Power leads and a spray hose run through the middle of a drone's folding arm joint. Each time the arm opens, two metal half-tongues close around them and could pinch. A guard in each half of the joint must prevent that.

- Each half has a 31 mm bore. It ends 45 mm from the joint's middle in one half and 46 mm in the other. The guards go in from these ends and should all but meet in the middle.
- Behind the bore's end there is a gap to the next piece, whose own bore is 37 mm. The gap is 42 mm across and 1.3 mm long in the first half, 40.1 mm across and 1 mm long in the other.
- In one half, screw tips stand 0.5 mm into the bore, 10 and 23 mm from its end.
- Inside run two 5.5 mm leads, one of 3 mm and an 8 mm hose. They slide as the arm folds through 134°.
- No lubrication; dust and damp. One part for both halves, 2,400 a year.

Sliding leads and hose want a smooth, slippery tube with a rounded mouth. Acetal slides well when dry and hardly swells in damp, and 2,400 a year pays for a mould.

The guard reaches 45.4 mm from its flange. With seats 45 and 46 mm from the middle, two of them leave 0.2 mm between their lips, too little for any lead to slip into. The inner edge of each lip is rounded to 1.2 mm, where leads bend as the arm folds.

Only the first 3 mm fit the bore, with 0.04 to 0.1 mm of press. Beyond that the outside drops to 29.2 mm and tapers to 28.4, which clears the screw tips. A flange of 39.6 x 1 mm lies in the gap behind the bore, so the guard can't creep toward the joint or back out.

The bore is 25.5 mm at the lip and widens by 0.8 mm toward the flange. This is the mould's draft, and it keeps the wall of the tapered part an even 1.45 to 1.5 mm. Where the guard fits the bore, the wall is 2.4 mm.

The part in OpenSCAD (millimetres):

```openscad
/* Lead guard. Two of them meet lip to lip in the open hinge, so that the tongues can't pinch a lead.
z = 0 is at the end of the 31 mm bore, and z points to the joint's middle. */

$fn = 96;

WAY_D = 31;
GUARD_L = 45.4;
GUARD_BORE = 25.5;  // the leads slide on these through the fold
GUARD_FLANGE = [39.6, 1];
GUARD_SEAT = 3;
GUARD_DRAFT = 0.8;  // on the diameter

GUARD_TIP = 28.4;  // the outside tapers to this, clear of the screw tips in the bore
GUARD_LIP = 1.2;

// [diameter, z]
GUARD_CORE = [
    [GUARD_BORE + GUARD_DRAFT + 2, -GUARD_FLANGE[1]],
    [GUARD_BORE + GUARD_DRAFT, 0],
    [GUARD_BORE, GUARD_L - GUARD_LIP]
];

outside = [
    [GUARD_TIP, GUARD_L],
    [GUARD_TIP + GUARD_DRAFT, GUARD_SEAT + 1],
    [WAY_D + 0.04, GUARD_SEAT],
    [WAY_D + 0.1, 0],
    [GUARD_FLANGE[0], 0],
    [GUARD_FLANGE[0], -GUARD_FLANGE[1]]
];

// the rounded lip, from the bore up to the end face
lip = [
    for (a = [175:-5:90])
        [GUARD_BORE / 2 + GUARD_LIP, GUARD_L - GUARD_LIP] + GUARD_LIP * [cos(a), sin(a)]
];

module guard() {
    rotate_extrude()
        polygon(concat([for (p = concat(outside, GUARD_CORE)) [p[0] / 2, p[1]]], lip));
}

guard();
```
